Design the lower half of a split clamp that holds an arm of a cargo drone. Take the arm's axis as datum.

The arm is a carbon tube, 30 mm outside, ground to h9. It must slide in freely by hand and be gripped afterwards. The frame's lower plate lies 20 mm below the axis. A matching upper half begins 0.5 mm above the axis and has M3 threads 19 mm to each side; its bolts come up from under the plate. The plate also has 3.4 mm holes 12 mm to each side, for holding this piece while the frame is still open. At the outer station an M3 screw comes up on the centre line and must reach 1.5 mm or more into the tube, to stop it turning.

Two clamps 46 mm apart hold each arm. At worst the tube presses down on this half with 1.1 kN. Each aircraft has eight, so 1,600 a year. Weight matters.

1.1 kN on a 30 mm tube needs little length: over 8 mm the bearing pressure is 1,100 / (30 × 8) = 4.6 MPa. So I make the saddle 8 mm thick and 46 mm wide, milled from 6061-T6, which is strong enough here.

The bore is 30.1 mm, so the ground tube slides in, with a 0.4 mm lead-in at both faces. The saddle stops 0.5 mm short of the axis. With the upper half that leaves a 1 mm gap, which lets the bolts draw the clamp shut.

The two bolts pass through 3.4 mm holes, with about 2.3 mm of metal on either side. The foot has two blind M3 threads, 5 mm deep, which stay clear of the bore. The 4.95 mm of metal under the tube is tapped M3 right through for the key screw. All saddles get this thread, so one piece serves both stations.

The model, in FreeCAD:

```python
"""Root saddle, drawn upside down: x is the arm's axis, and the foot that stands on the lower plate is at z = 20."""

import FreeCAD as App
import Part
from FreeCAD import Vector

PITCH = {2.5: 0.45, 3: 0.5, 4: 0.7, 6.35: 0.706}
CLEARANCE = {2.5: 2.9, 3: 3.4, 4: 4.5}
TAP_RUNOUT = 2  # pitches drilled beyond a blind thread
LEAD_IN = 0.4
ARM_D = 30
PLATE_GAP = 40
ROOT_W = 46
ROOT_T = 8
ROOT_GAP = 1
ROOT_BOLT_Y = 19
ROOT_PLAY, ROOT_FOOT_Y, ROOT_FOOT_THREAD = 0.1, 12, 5  # the arm slides in freely; the root bolts then draw the clamps shut
UP, DOWN = Vector(0, 0, 1), Vector(0, 0, -1)


def hole(at, way, d, depth):
    return Part.makeCylinder(d / 2, depth, Vector(*at), way)


def blind_thread(at, way, d, depth):
    thread = hole(at, way, d, depth)
    core = hole(at, way, d - PITCH[d], depth + TAP_RUNOUT * PITCH[d])
    return thread.fuse(core)


def root_half():
    """Half of a split clamp, above the tube's axis; its crown is tapped for the key screw."""
    half = Part.makeBox(ROOT_T, ROOT_W, (PLATE_GAP - ROOT_GAP) / 2,
                        Vector(-ROOT_T / 2, -ROOT_W / 2, ROOT_GAP / 2))
    along = Vector(-1, 0, 0)
    d = ARM_D + ROOT_PLAY
    wide, narrow = d / 2 + LEAD_IN, d / 2 - LEAD_IN
    half = half.cut(hole((ROOT_T / 2, 0, 0), along, d, ROOT_T))
    half = half.cut(Part.makeCone(wide, narrow, 2 * LEAD_IN, Vector(ROOT_T / 2, 0, 0), along))
    half = half.cut(Part.makeCone(narrow, wide, 2 * LEAD_IN, Vector(-ROOT_T / 2 + 2 * LEAD_IN, 0, 0), along))
    return half.cut(hole((0, 0, 0), UP, 3, PLATE_GAP / 2))


def make_root_saddle():
    saddle = root_half()
    for y in (-ROOT_BOLT_Y, ROOT_BOLT_Y):
        saddle = saddle.cut(hole((0, y, 0), UP, CLEARANCE[3], PLATE_GAP / 2))
    for y in (-ROOT_FOOT_Y, ROOT_FOOT_Y):
        saddle = saddle.cut(blind_thread((0, y, PLATE_GAP / 2), DOWN, 3, ROOT_FOOT_THREAD))
    return saddle.removeSplitter()


result = make_root_saddle()
Part.show(result)
```
